A prosthetic hand has a smooth, hard plastic palm, and things slide on it. This part gives the palm grip. Positions are (x, z) from the hand's rear centre, x toward the fingers, z toward the thumb.

- It lies on the palm's gently curved face and wraps round its little-finger edge.
- Thumb's boot: a neighbouring skin 1.4 mm thick, whose edge runs from (30, -34) to (80, 56) by corners at (33, -6), (41, 7.5), (56, 10.5), (61, 20), (62, 33), (70, 41) and (80, 41.6), rounded with radii of 14, 14, 8, 12, 8, 5 and 3 mm. Apart from that skin's raised hem, the surfaces should be level where they meet.
- Finger block: its rear edge curves through (84, -34), (91, 15) and (88, 54), and moves slightly.
- Two screws at (79, 29) and (64, 12) must be reached with a 1.5 mm hexagon key while the part is in place.
- Load: up to 200 N pressed on the palm; sweat, skin grease and splashes.
- One for each hand, 12 hands a year.

Grip and skin grease point to nitrile rubber, NBR. It is pressed over a core of the palm's shape, so it comes out curved and lies flat when bonded on.

The thickness is 1.4 mm, the same as the thumb's boot, so the two skins lie level; only the boot's hem stands 0.6 mm higher. A gap of 0.4 to 0.6 mm follows the boot's edge and allows for rubber's loose tolerances. The front edge stays more than a millimetre behind the moving finger block.

Four grooves cross the palm, 0.6 mm wide and 0.4 mm deep. They leave 1 mm of rubber beneath, so the pad stays in one piece when it is stripped off its core.

Holes of 2.6 mm over the two screws let the key through without peeling the pad. Three more holes of the same size complete the pattern. The one at (67, 32) keeps 2.4 mm of rubber to the edge along the boot. At (67, 35), 3 mm nearer the thumb, only 0.26 mm would remain, and the hole would tear out as the pad is stripped off its core.

The model, in build123d:

```python
"""Palm pad."""

import math
from bisect import bisect
from functools import cache
from itertools import accumulate
from build123d import *

PALM_ROWS = [(6, -25.5, 25.5, -25.5, 25.5, 2, 2), (20, -25, 25.3, -26, 33, 2.45, 2.2), (36, -22.5, 25.5, -26, 41, 2.6, 2.6), (55, -18.5, 25.5, -26.5, 46, 3, 3.5), (75, -13.5, 26, -27.5, 48.2, 3.6, 5.6),
             (92, -7, 26.2, -29, 48, 4, 6), (106, -3.5, 25, -31, 47, 4, 4.5)]
SKIN_T = 1.4
BASE_L = 9
GAITER_EDGE = [(80, 56), (80, 41.6, 3), (70, 41, 5), (62, 33, 8), (61, 20, 12), (56, 10.5, 8), (41, 7.5, 14), (33, -6, 14), (30, -34)]
PAD_LINES, PAD_HOLES = (83, 71, 59, 46), [(79, 29), (79, 8), (64, 12), (44, 2), (67, 32)]


def path(points, closed=False):
    """Lines through points (u, v) or (u, v, corner radius)."""
    corners, spots = [], [Vector(p[0], p[1]) for p in points]
    for k, (p, b) in enumerate(zip(points, spots)):
        if len(p) < 3:
            corners.append([b])
            continue
        u, v = (spots[k - 1] - b).normalized(), (spots[(k + 1) % len(spots)] - b).normalized()
        half = math.radians(u.get_angle(v)) / 2
        reach = p[2] / math.tan(half)
        corners.append([b + u * reach, b + (u + v).normalized() * (p[2] / math.sin(half) - p[2]), b + v * reach])
    edges = []
    for k, corner in enumerate(corners):
        if len(corner) == 3:
            edges.append(Edge.make_three_point_arc(*corner))
        if closed or k < len(corners) - 1:
            edges.append(Edge.make_line(corner[-1], corners[(k + 1) % len(corners)][0]))
    return Wire(edges)


def outline(points):
    face = Face(path(points, closed=True))
    return face if face.normal_at().Z > 0 else -face


def prism(face, low, high, plane=Plane.XY):
    return Solid.extrude(plane.offset(low) * face, plane.z_dir * (high - low))


def block(x0, x1, y0, y1, z0, z1):
    return Solid.make_box(x1 - x0, y1 - y0, z1 - z0, Plane((x0, y0, z0)))


def rod(at, along, d, length):
    return Solid.make_cylinder(d / 2, length, Plane(at, z_dir=along))


def cut(*tools):
    add(list(tools), mode=Mode.SUBTRACT)


def section(x, y0, y1, z0, z1, *fullness):
    """The outline across X at x. Its fullness is 2 for an ellipse; a second one holds for the side of y1."""
    y, z, edges = (y0 + y1) / 2, (z0 + z1) / 2, []
    power = lambda t: 2 / fullness[-1 if t < math.pi / 2 else 0]
    for way in (1, -1):
        turns = [k * math.pi / 400 for k in range(401)]
        fine = [Vector(x, y + (y1 - y) * math.copysign(abs(math.cos(t)) ** power(t), math.cos(t)), z + way * (z1 - z) * (math.sin(t) ** power(t) if 0 < k < 400 else 0)) for k, t in enumerate(turns)]
        run = [0, *accumulate((b - a).length for a, b in zip(fine, fine[1:]))]
        spots = [(bisect(run, s := run[-1] * k / 12) - 1, s) for k in range(1, 12)]
        points = [fine[0], *(fine[i] + (fine[i + 1] - fine[i]) * ((s - run[i]) / (run[i + 1] - run[i])) for i, s in spots), fine[-1]]
        edges.append(Edge.make_spline(points, [Vector(0, 0, k * way * run[-1] / 12) for k in (1, -1)], parameters=list(range(13)), scale=False))
    return Wire(edges)


def dome(row, depth):
    """Rows that close an end over that depth."""
    x, y0, y1, z0, z1, n = row
    y, z = (y0 + y1) / 2, (z0 + z1) / 2
    return [(x + depth * (1 - math.sqrt(1 - f * f)), y + (y0 - y) * f, y + (y1 - y) * f, z + (z0 - z) * f, z + (z1 - z) * f, n) for f in (0.12, 0.2, 0.3, 0.4, 0.5, 0.6, 0.7, 0.8, 0.87, 0.93, 0.97, 1)]


def even(rows, count):
    """Rows at even steps, on curves through the given ones that never overshoot."""
    steps = [math.hypot(b[0] - a[0], max(abs(v - u) for u, v in zip(a[1:5], b[1:5]))) for a, b in zip(rows, rows[1:])]
    rates = [[(v - u) / h for u, v in zip(a, b)] for a, b, h in zip(rows, rows[1:], steps)]
    slopes = [rates[0], *([2 * p * q / (p + q) if p * q > 0 else 0 for p, q in zip(a, b)] for a, b in zip(rates, rates[1:])), rates[-1]]
    out = []
    for i in range(count):
        s, k = i * sum(steps) / (count - 1), 0
        while k < len(steps) - 1 and s > steps[k]:
            s, k = s - steps[k], k + 1
        t, h = s / steps[k], steps[k]
        out.append(tuple((1 + 2 * t) * (1 - t) ** 2 * a + t * (1 - t) ** 2 * h * p + t * t * (3 - 2 * t) * b + t * t * (t - 1) * h * q for a, b, p, q in zip(rows[k], rows[k + 1], slopes[k], slopes[k + 1])))
    return out


def body(rows, wall=0.0, start=0, end=0, past=0.0):
    """A smooth solid along X through rows (x, y0, y1, z0, z1, n), set in by wall. start, end: the depth of a dome there; an open end runs on by past."""
    slope = lambda k, i: ((b := rows[min(k + 1, len(rows) - 1)])[i] - (a := rows[max(k - 1, 0)])[i]) / (b[0] - a[0])
    rows = [(r[0], *(r[i] + wall * math.hypot(1, slope(k, i)) * (1 if i % 2 else -1) for i in range(1, 5)), *r[5:]) for k, r in enumerate(rows)]
    for way, depth in ((1, start), (-1, end)):
        first, *rest = rows[::way]
        first = (first[0] + way * (wall if depth else -past), *first[1:])
        rows = ((dome(first, way * (depth - wall)) if depth else [first]) + rest)[::way]
    return Solid.make_loft([section(*r) for r in even(rows, 22)])


ACROSS = Plane(origin=(0, 0, 0), x_dir=(1, 0, 0), z_dir=(0, -1, 0))  # sketches in X and Z; they rise toward the back of the hand


@cache
def palm(wall=0.0):
    return body(PALM_ROWS, wall, past=wall > 0)


def gaiter_zone(grow=0.0):
    edge = [(p[0] + grow, p[1] - grow, *p[2:]) for p in GAITER_EDGE]
    return prism(outline([*edge, (BASE_L + 0.1, edge[-1][1]), (BASE_L + 0.1, edge[0][1])]), -40, 10, ACROSS)


zone = prism(outline([(25, -33), (82, -33), (87, 0, 60), (86, 41, 4), (25, 41)]), -40, -14, ACROSS)
with BuildPart() as part:
    add((palm(-SKIN_T) & zone) - gaiter_zone(0.4) - palm())
    cut(*(Compound([block(x - 0.3, x + 0.3, 15.5, 40, -40, 39) for x in PAD_LINES]) - palm(0.4 - SKIN_T)).solids())
    cut(*(rod((x, 20, z), (0, 1, 0), 2.6, 10) for x, z in PAD_HOLES))

result = part.part
```
